- Job: stop the free edge of a heat sink from moving up or down when someone leans on it, without touching it otherwise.
- Datum: a screw's axis, and the board's top face as z = 0.
- The sink's edge stands 4.98 mm from the axis and is 1.85 mm thick, with its underside at z 3.3. That height may vary by 0.3 mm either way. The first fin stands 8.6 mm from the axis.
- The same screw holds a bracket: #4-40, 6.35 mm long under a 5.5 mm head. Below the part it passes 1.57 mm of board and should fill a 1.76 mm thread.
- The part goes on sideways, after the sink is in place.
- Load: 20 N up or down at the sink's edge.
- Air at 55 °C and a hot sink; flame-retardant.
- Two per card, 100,000 a year.

At 100,000 a year this is a moulding, in flame-retardant PA6 with 30% glass. One screw eye carries a post with two jaws.

The jaws are 2.65 mm apart around the 1.85 mm edge. That leaves 0.4 mm each way, more than the 0.3 mm variation, so the clip never props the sink. They overlap the edge by 3 mm, stop 0.7 mm short of the fin, and flare by 0.5 mm at the mouth so that they slide on.

The eye is 2.4 mm thick. The screw then fills the thread and passes it by 0.6 mm.

The weakest place is the web behind the throat, about 1.5 x 6.2 mm. A 20 N upward push 3 mm from its middle gives about 27 MPa, which this nylon carries.

The mould parts at the sole, with 1 degree of draft, and a slide forms the gap between the jaws. The lower jaw is 1.6 mm thick, close to the web, to keep the walls even.

CAD program (FreeCAD, mm):

```python
"""Clip. A screw eye on the board; its two jaws, toward +y, take the edge of the sink's base."""

import math

import FreeCAD as App
import Part
from FreeCAD import Vector

BOARD_T = 1.57
HOLE_D = 3.2
SCREW_Y = 9.5
CHIP_H = 2.9
PAD_T = 0.5
PAD_SQUEEZE = 0.1
BASE_T = 2
FINS = 15
FIN_Y = 15
FIN_PITCH = 3.63
FIN_ROOT = 1.05
FIN_YS = [FIN_Y + i * FIN_PITCH for i in range(FINS)]
SINK_Y0 = FIN_YS[0] - FIN_ROOT / 2
CLIP_GAP = SINK_Y0 - SCREW_Y
SEAT_DEPTH = 0.15
SINK_GAP = CHIP_H + PAD_T - PAD_SQUEEZE
SINK_Z = BOARD_T + SINK_GAP
SEAT_Z = SINK_Z + BASE_T - SEAT_DEPTH
CLIP_W, CLIP_H, CLIP_REACH, CLIP_BACK, EYE_T, NOSE_R, DRAFT = 6.4, 7.8, 8, 3.1, 2.4, 2, 1
LEDGE_T, THROAT_PLAY, THROAT_R, LEAD_L, LEAD_H = 1.6, 0.25, 0.3, 1, 0.5  # lower jaw, throat and lead-in
JAW_PLAY = 0.4  # each way, so that the sink follows the chip
THROAT_Y, JAW_Z0, JAW_Z1 = CLIP_GAP - THROAT_PLAY, SINK_GAP - JAW_PLAY, SEAT_Z - BOARD_T + JAW_PLAY

w = CLIP_W / 2
slope = math.tan(math.radians(DRAFT))


def jaw_gap(end):
    """The room between a clip's jaws in y and z, flared at its mouth."""
    lower = [(THROAT_Y, JAW_Z0), (CLIP_REACH - LEAD_L, JAW_Z0), (CLIP_REACH, JAW_Z0 - LEAD_H), (end, JAW_Z0 - LEAD_H)]
    upper = [(y, JAW_Z0 + JAW_Z1 - z) for y, z in reversed(lower)]
    points = [Vector(-w, y, z) for y, z in lower + upper]
    gap = Part.Face(Part.makePolygon(points + points[:1])).extrude(Vector(CLIP_W, 0, 0))
    throat = [e for e in gap.Edges if e.BoundBox.YMax < THROAT_Y + 0.01 and e.BoundBox.XLength > w]
    return gap.makeFillet(THROAT_R, throat)


# eye: a half cone, and a straight part that runs into the post
eye_w = w - EYE_T * slope
eye_round = Part.makeCone(w, eye_w, EYE_T, Vector(0, 0, 0), Vector(0, 0, 1), 180)
eye_round = eye_round.rotated(Vector(0, 0, 0), Vector(0, 0, 1), 180)
section = [Vector(-w, 0, 0), Vector(w, 0, 0), Vector(eye_w, 0, EYE_T), Vector(-eye_w, 0, EYE_T)]
eye_neck = Part.Face(Part.makePolygon(section + section[:1])).extrude(Vector(0, THROAT_Y, 0))

# post: the wedge narrows along its y, which is then turned up to z
inset = CLIP_H * slope
post = Part.makeWedge(
    -w, 0, -CLIP_REACH, -CLIP_REACH + inset, -w + inset,
    w, CLIP_H, -CLIP_BACK, -CLIP_BACK - inset, w - inset,
).rotated(Vector(0, 0, 0), Vector(1, 0, 0), 90)
nose = [e for e in post.Edges if e.Length > CLIP_H and e.CenterOfMass.y > THROAT_Y]
post = post.makeFillet(NOSE_R, nose)
top = max(post.Faces, key=lambda f: f.CenterOfMass.z)
post = post.makeFillet(0.6, top.Edges)

hole = Part.makeCylinder(HOLE_D / 2, CLIP_H)
under_ledge = Part.makeBox(CLIP_W, CLIP_REACH - THROAT_Y, JAW_Z0 - LEDGE_T, Vector(-w, THROAT_Y, 0))

body = eye_round.fuse(eye_neck).fuse(post).removeSplitter()
result = body.cut(hole).cut(under_ledge).cut(jaw_gap(CLIP_REACH + 1)).removeSplitter()
Part.show(result)
```
